- Holds a motor's stator stack on a fixed shaft and leads its heat away. The winding reaches 135 °C.
- Datum: outboard face of the shaft's collar; lengths run outboard, angles from the first key.
- Shaft: seat 27.96 mm across up to 8.7 mm. Two keys, 5 mm wide and 8 mm long with one round end, stand 2 mm proud at 0 and 180°. A 34 mm spacer presses at 8.9 mm.
- Stack with insulators: bore 82.05 mm, from -10.3 to 21.3 mm; tongue 3.9 mm wide, 1.3 mm high, at 90°.
- Sensor board against a face at -14.8 mm: M2.5 screws at radius 43 mm, 150 and 210°.
- Encoder board at 8.9 mm: M2.5 screws at radius 31.5 mm, 112.5 and 202.5°. Its sockets hang 6.5 mm down at radius 31 mm: 6.3 x 10.6 mm at 180°, 6.3 x 8.6 mm at 135°.
- Three 2.6 mm leads pass at 0°, near that radius.
- Torque: 27.5 N m, reversing.
- 3,000 a year.

Heat and shape both point to aluminium: a hub, a web and a rim, die-cast in A380. The bore, the stack's seat and its stop are then turned true to each other.

The rim is 82 mm outside with a 74 mm bore, so about 4 mm thick, and a 92 mm flange stops the stack. A groove 4 mm wide and 1.5 mm deep takes the tongue.

The hub is 38 mm across. Two broached keyways leave 2.7 mm of metal over the keys. At peak each key pushes with 27.5 / 0.015 / 2 = 917 N on 2 x 5.5 mm, or 83 MPa, which the casting bears. The 0.04 mm of play on the shaft is for retaining compound.

The web is 4 mm thick and has eight windows of 7.4 x 13 mm at 45° steps. One pattern so serves the leads and both sockets, and the windows widen by 4° for the die. Two small bosses bring the encoder board level with the hub's end. The flange is tapped for the sensor board.

The part in build123d (millimetres):

```python
"""Stator support. Z runs outboard; the brief's datum, the collar's outboard face, lies at Z = 15.5 (COLLAR_Z1)."""

import math
from build123d import *

STOCK = 0.5
LEAD_IN = 0.5
COLLAR_Z1 = 15.5
SUPPORT_SEAT = 28
SUPPORT_Z1 = 24.4
STATOR_KEY, STATOR_KEY_DEPTH = (5, 5, 8), 3  # two, DIN 6885 AB
STATOR_BORE = 82
SHEET_T, SHEETS, STACK_Z0 = 0.5, 60, 6
STACK_Z1 = STACK_Z0 + SHEETS * SHEET_T
STACK_KEY_W = 4
STACK_KEY_DEPTH = 1.5
INSULATOR_T = 0.8
SUPPORT_Z0, SUPPORT_WEB, SUPPORT_HUB_D, SUPPORT_RIM_BORE, SUPPORT_FLANGE_D = 0.7, (19, 23), 38, 74, 92
SUPPORT_WINDOWS, SUPPORT_WINDOW, SUPPORT_WINDOW_R, WINDOW_CORNER, WINDOW_DRAFT = 8, (7.4, 13), 31, 2, 4
HALL_SCREW_R = 43
HALL_SCREW_ANGLES = (150, 210)
ENCODER_SCREW_R, ENCODER_SCREW_ANGLES, ENCODER_BOSS_D = 31.5, (112.5, 202.5), 6
UP = (Align.CENTER, Align.CENTER, Align.MIN)
DOWN = (Align.CENTER, Align.CENTER, Align.MAX)


def polar(radius, angle):
    return radius * math.cos(math.radians(angle)), radius * math.sin(math.radians(angle))


def spans(points, closed=True):
    """An outline as (start, end, radius, middle): radius 0 is a line, above 0 an arc that turns left."""
    out, marks = [], []
    for k, point in enumerate(points):
        here, corner = Vector(*point[:2]), point[2] if len(point) > 2 else 0
        if not corner or not closed and k in (0, len(points) - 1):
            marks.append((here, here, 0, None))
            continue
        back = (Vector(*points[k - 1][:2]) - here).normalized()
        ahead = (Vector(*points[(k + 1) % len(points)][:2]) - here).normalized()
        half = math.acos(back.dot(ahead)) / 2
        cut = corner / math.tan(half) if corner > 0 else -corner
        middle = here + (back + ahead).normalized() * (corner / math.sin(half) - corner)
        marks.append((here + back * cut, here + ahead * cut, math.copysign(corner, ahead.cross(back).Z) if corner > 0 else 0, middle))
    for k, (a, b, radius, middle) in enumerate(marks):
        if (b - a).length > 1e-6:
            out.append(((a.X, a.Y), (b.X, b.Y), radius, (middle.X, middle.Y)))
        after = marks[(k + 1) % len(marks)][0]
        if (closed or k < len(marks) - 1) and (after - b).length > 1e-6:
            out.append(((b.X, b.Y), (after.X, after.Y), 0, None))
    return out


def curves(points, closed=True):
    return [Edge.make_three_point_arc(a, middle, b) if radius else Edge.make_line(a, b) for a, b, radius, middle in spans(points, closed)]


def sketch(points, plane=Plane.XZ):
    """The face inside an outline; on the XZ plane its points are (radius, z)."""
    with BuildSketch(plane) as face:
        make_face(curves(points))
    return face.sketch


def level(z):
    return Plane.XY.offset(z)


STATOR_KEY_FLOOR = SUPPORT_SEAT / 2 - STATOR_KEY_DEPTH
STACK_STOP = STACK_Z0 - INSULATOR_T
SUPPORT_END = STACK_Z1 + INSULATOR_T
SUPPORT_CAST = [(SUPPORT_SEAT / 2 - 0.85, COLLAR_Z1 - STOCK), (SUPPORT_HUB_D / 2, COLLAR_Z1 - STOCK, 0.5), (SUPPORT_HUB_D / 2 + 0.35, SUPPORT_WEB[0], 1.5),
                (SUPPORT_RIM_BORE / 2 - 0.4, SUPPORT_WEB[0], 1),
                (SUPPORT_RIM_BORE / 2 + 0.4, SUPPORT_Z0), (SUPPORT_FLANGE_D / 2 - 0.2, SUPPORT_Z0, 0.5), (SUPPORT_FLANGE_D / 2, STACK_STOP + STOCK),
                (STATOR_BORE / 2 + 0.85, STACK_STOP + STOCK, 0.8),
                (STATOR_BORE / 2 + 0.3, SUPPORT_END), (SUPPORT_RIM_BORE / 2 + 0.3, SUPPORT_END, 2), (SUPPORT_RIM_BORE / 2 - 0.4, SUPPORT_WEB[1], 1),
                (SUPPORT_HUB_D / 2 + 0.3, SUPPORT_WEB[1], 1), (SUPPORT_HUB_D / 2, SUPPORT_Z1 + STOCK, 0.5), (SUPPORT_SEAT / 2 - 0.3, SUPPORT_Z1 + STOCK)]
SUPPORT_OUTSIDE = [(STATOR_BORE / 2 - 1, SUPPORT_END), (STATOR_BORE / 2, SUPPORT_END, -LEAD_IN), (STATOR_BORE / 2, STACK_STOP), (SUPPORT_FLANGE_D / 2 + 1, STACK_STOP)]
SUPPORT_BORE = [(SUPPORT_HUB_D / 2 + 0.5, COLLAR_Z1), (SUPPORT_SEAT / 2, COLLAR_Z1, -LEAD_IN), (SUPPORT_SEAT / 2, SUPPORT_Z1 + 1)]


def support_casting():
    with BuildPart() as casting:
        revolve(sketch(SUPPORT_CAST), Axis.Z)
        with BuildSketch(level(SUPPORT_WEB[1])):  # bosses under the encoder board
            with Locations(*(polar(ENCODER_SCREW_R, a) for a in ENCODER_SCREW_ANGLES)):
                Circle(ENCODER_BOSS_D / 2 + 0.2)
        extrude(amount=SUPPORT_Z1 + STOCK - SUPPORT_WEB[1], taper=6)
        web = casting.faces().filter_by(Plane.XY).filter_by_position(Axis.Z, SUPPORT_WEB[1], SUPPORT_WEB[1]).sort_by(SortBy.AREA)[-1]
        fillet([edge for wire in web.inner_wires() if wire.length < 30 for edge in wire.edges()], 0.8)
        with BuildSketch(level(SUPPORT_WEB[0])):
            with PolarLocations(SUPPORT_WINDOW_R, SUPPORT_WINDOWS):
                RectangleRounded(*SUPPORT_WINDOW, WINDOW_CORNER)
        extrude(amount=SUPPORT_WEB[1] - SUPPORT_WEB[0], taper=-WINDOW_DRAFT, mode=Mode.SUBTRACT)
    return casting.part


SUPPORT_KEYWAYS = 2 * (STATOR_KEY_FLOOR + STATOR_KEY[1] + 0.3)

with BuildPart() as support:
    add(support_casting())
    revolve(sketch([*SUPPORT_OUTSIDE, (SUPPORT_OUTSIDE[-1][0], SUPPORT_END + 1)]), Axis.Z, mode=Mode.SUBTRACT)
    revolve(sketch([*SUPPORT_BORE, (0, SUPPORT_Z1 + 1), (0, COLLAR_Z1 - 1), (SUPPORT_BORE[0][0], COLLAR_Z1 - 1)]), Axis.Z, mode=Mode.SUBTRACT)
    with Locations((0, 0, SUPPORT_Z1)):
        Cylinder(SUPPORT_RIM_BORE / 2 - 1.5, 1, align=UP, mode=Mode.SUBTRACT)
        Box(SUPPORT_KEYWAYS, STATOR_KEY[0], SUPPORT_Z1 - COLLAR_Z1, align=DOWN, mode=Mode.SUBTRACT)
    with Locations((0, STATOR_BORE / 2 - STACK_KEY_DEPTH, SUPPORT_Z0)):
        Box(STACK_KEY_W, SUPPORT_FLANGE_D, SUPPORT_END, align=(Align.CENTER, Align.MIN, Align.MIN), mode=Mode.SUBTRACT)
    with Locations(*((*polar(HALL_SCREW_R, a), SUPPORT_Z0) for a in HALL_SCREW_ANGLES)):
        Cylinder(2.5 / 2, STACK_STOP - SUPPORT_Z0, align=UP, mode=Mode.SUBTRACT)
    with Locations(*((*polar(ENCODER_SCREW_R, a), SUPPORT_Z1) for a in ENCODER_SCREW_ANGLES)):
        Hole(2.5 / 2, SUPPORT_Z1 - SUPPORT_WEB[0])

result = support.part
```
